Behind a robot's elbow, a belt drive needs a cover that also supports a cable sleeve; 300 a year. Take the hollow driven shaft's axis as origin and the housing's rear face as z = 0. That face reaches 114 mm to the left, 58 to the right, 108 down and 117 up, and has M5 threads at (−101, −81), (−3, −98), (47, −66), (48, 24) and (−73, 24). The driven pulley, 63 mm across its belt, and its shaft spin up to z = 41.5. The motor's pulley, at (0, 71.6), ends with its screw at z = 34. The sleeve, 28 mm across, ends at z = 64 and turns slowly in a bronze bush, 32 mm outside and 20 long. Two leads enter on the axis through a grommet for a 28 mm hole in a 4 mm wall. The space needs a G1/8 breather. Coolant mist surrounds it.

The cover holds a bearing bush as well as keeping mist out, so it needs more stiffness than folded sheet. It is sand cast in A356 with 4 mm walls, which is also what the grommet wants, and 2° of draft everywhere.

The depth adds up along the axis. The shaft ends at 41.5 mm and the bush starts at 45. Then come 20 mm of bush, 3 mm of relief and the 4 mm wall: 72 mm. The bush is pressed into a 31.98 mm bore in a 44 mm boss. Straight over its 23 mm, that boss would tear the sand, so it has 2° of draft too, from 44 mm at its free end to 45.6 mm at the back.

Above the shaft the parts are lower, so from 49 mm up the back slopes down and saves bulk.

The five screws run in bosses joined to the nearest wall. Their heads sit in 10 mm counterbores, 46 mm above the rim. The rim is faced after casting and bedded on flange sealant, so it seals on the housing. A G1/8 thread in the side wall takes the breather. Three M4 threads in the back can hold a cable clamp.

CAD program (CadQuery, mm):

```python
"""Belt cover. The origin lies in the rim's plane, 66 mm below the hollow shaft's axis; y points up, and z to the back."""

import math
import cadquery as cq

DRAFT, STOCK = 2, 3  # castings: draft in degrees, machining stock
CLEAR = {3: 3.4, 4: 4.5, 5: 5.5, 6: 6.6, 8: 9, 10: 11, 12: 13.5, 16: 18}
G18 = 9.728
GRIP = 0.02

OFFSET = 66
BELT_CASE = [(0, -10, 32), (40, 2, 18), (40, 164, 16), (0, 151, 32), (-40, 164, 16), (-52, 84, 32), (-134, 40, -40), (-98, -14, 16)]
CASE_DEPTH, CASE_WALL, CASE_SEAT = 72, 4, 46
CASE_SLOPE = cq.Plane(origin=(0, 115, CASE_DEPTH), xDir=(1, 0, 0), normal=(0, 30, 68))
CASE_SCREWS_AT = [(-101, -15), (-3, -32), (47, 0), (48, 90), (-73, 90)]
CASE_SCREW_WAYS = [198.4349, -97.0513, -15.9454, 0.7074, 164.0546]  # from each screw to the nearest wall, in degrees
CASE_WAY = 28
CASE_BLANKS_AT = [(-76, y) for y in (-6, 26, 58)]  # for a cable clamp; screws blank them
SLEEVE_BUSH, BUSH_BOSS, BUSH_RELIEF = (28, 32, 20), 44, 3  # carries the cable sleeve's rear end in the belt cover
BUSH_AT = CASE_DEPTH - CASE_WALL - BUSH_RELIEF - SLEEVE_BUSH[2]


def outline(rounds, z, inset=0.0):
    """A closed line that runs anticlockwise round circles (x, y, radius), like a belt; a negative radius is a hollow corner."""
    rounds = [(x, y, r - inset) for x, y, r in rounds]
    ways = [
        math.atan2(b[1] - a[1], b[0] - a[0]) - math.acos((a[2] - b[2]) / math.dist(a[:2], b[:2]))
        for a, b in zip(rounds, rounds[1:] + rounds[:1])
    ]

    def on(c, way):
        return (c[0] + c[2] * math.cos(way), c[1] + c[2] * math.sin(way))

    line = cq.Workplane("XY", origin=(0, 0, z)).moveTo(*on(rounds[0], ways[-1]))
    for k, c in enumerate(rounds):
        come, go = ways[k - 1], ways[k]
        turn = (go - come) % math.tau if c[2] > 0 else -((come - go) % math.tau)
        line = line.threePointArc(on(c, come + turn / 2), on(c, go)).lineTo(*on(rounds[(k + 1) % len(rounds)], go))
    return line.wire().val()


def slab(rounds, low, high, parting, inset=0.0):
    """The outline from low to high, with draft from the parting."""
    wires = [outline(rounds, z, inset + abs(z - parting) * math.tan(math.radians(DRAFT))) for z in (low, high)]
    return cq.Workplane(obj=cq.Solid.makeLoft(wires, True))


def dome(rounds, height, slope, wall, edge):
    """A drafted cover whose back slopes down; with wall, the room in it."""
    above = cq.Workplane(slope).workplane(offset=-wall).rect(600, 600).extrude(100)
    return (
        slab(rounds, -STOCK, height - wall, -STOCK, inset=wall)
        .cut(above)
        .faces()
        .filter(lambda f: f.normalAt().z > 0.8)
        .edges("not |X")
        .fillet(edge)
    )


def ear(p, way, r, height):
    """A screw's boss in a cover, run into the nearest wall."""
    way = math.radians(way)
    end = (p[0] + 2 * r * math.cos(way), p[1] + 2 * r * math.sin(way), 1.3 * r)
    return slab([(*p, r), end], -STOCK - 1, height, height)


def belt_cover_outside():
    return dome(BELT_CASE, CASE_DEPTH, CASE_SLOPE, 0, 8)


def belt_cover_room():
    room = dome(BELT_CASE, CASE_DEPTH, CASE_SLOPE, CASE_WALL, 4)
    for p, way in zip(CASE_SCREWS_AT, CASE_SCREW_WAYS):
        room = room.cut(ear(p, way, 8.5, CASE_DEPTH))
    # the bush's boss widens to the back, for its draft
    boss = cq.Solid.makeCone(
        BUSH_BOSS / 2,
        BUSH_BOSS / 2 + CASE_DEPTH * math.tan(math.radians(DRAFT)),
        CASE_DEPTH,
        cq.Vector(0, OFFSET, BUSH_AT),
    )
    return room.cut(cq.Workplane(obj=boss))


cover = belt_cover_outside().cut(belt_cover_room())
cover = cover.cut(cq.Workplane("XY").rect(600, 600).extrude(-2 * STOCK))

# the bush's seat with a lead-in chamfer, its relief, and the way through the wall
seat = (SLEEVE_BUSH[1] - GRIP) / 2
relief = (SLEEVE_BUSH[1] - 1) / 2
bush_bore = (
    cq.Workplane("XZ", origin=(0, OFFSET, 0))
    .polyline(
        [
            (0, BUSH_AT - 12),
            (seat + 0.5, BUSH_AT - 12),
            (seat + 0.5, BUSH_AT),
            (seat, BUSH_AT + 0.5),
            (seat, BUSH_AT + SLEEVE_BUSH[2]),
            (relief, BUSH_AT + SLEEVE_BUSH[2]),
            (relief, CASE_DEPTH - CASE_WALL),
            (CASE_WAY / 2, CASE_DEPTH - CASE_WALL),
            (CASE_WAY / 2, CASE_DEPTH + 1.5),
            (0, CASE_DEPTH + 1.5),
        ]
    )
    .close()
    .revolve(360, (0, 0, 0), (0, 1, 0))
)
cover = cover.cut(bush_bore)

# screws and blanks, from the back
back = cq.Workplane("XY", origin=(0, 0, CASE_DEPTH))
cover = cover.copyWorkplane(back).pushPoints(CASE_SCREWS_AT).cboreHole(CLEAR[5], 10, CASE_DEPTH - CASE_SEAT)
cover = cover.copyWorkplane(back).pushPoints(CASE_BLANKS_AT).hole(4, CASE_WALL + 2)

# vent, square to the drafted wall
vent_at = cq.Location((*BELT_CASE[-1][:2], CASE_DEPTH / 2), (0, 0, 1), -97) * cq.Location((15, 14, 0), (0, 1, 0), -DRAFT)
vent = cq.Workplane("YZ", origin=(-CASE_WALL - 3, 0, 0)).circle(G18 / 2).extrude(CASE_WALL + 4.5)
cover = cover.cut(cq.Workplane(obj=vent.val().moved(vent_at)))

result = cover
```
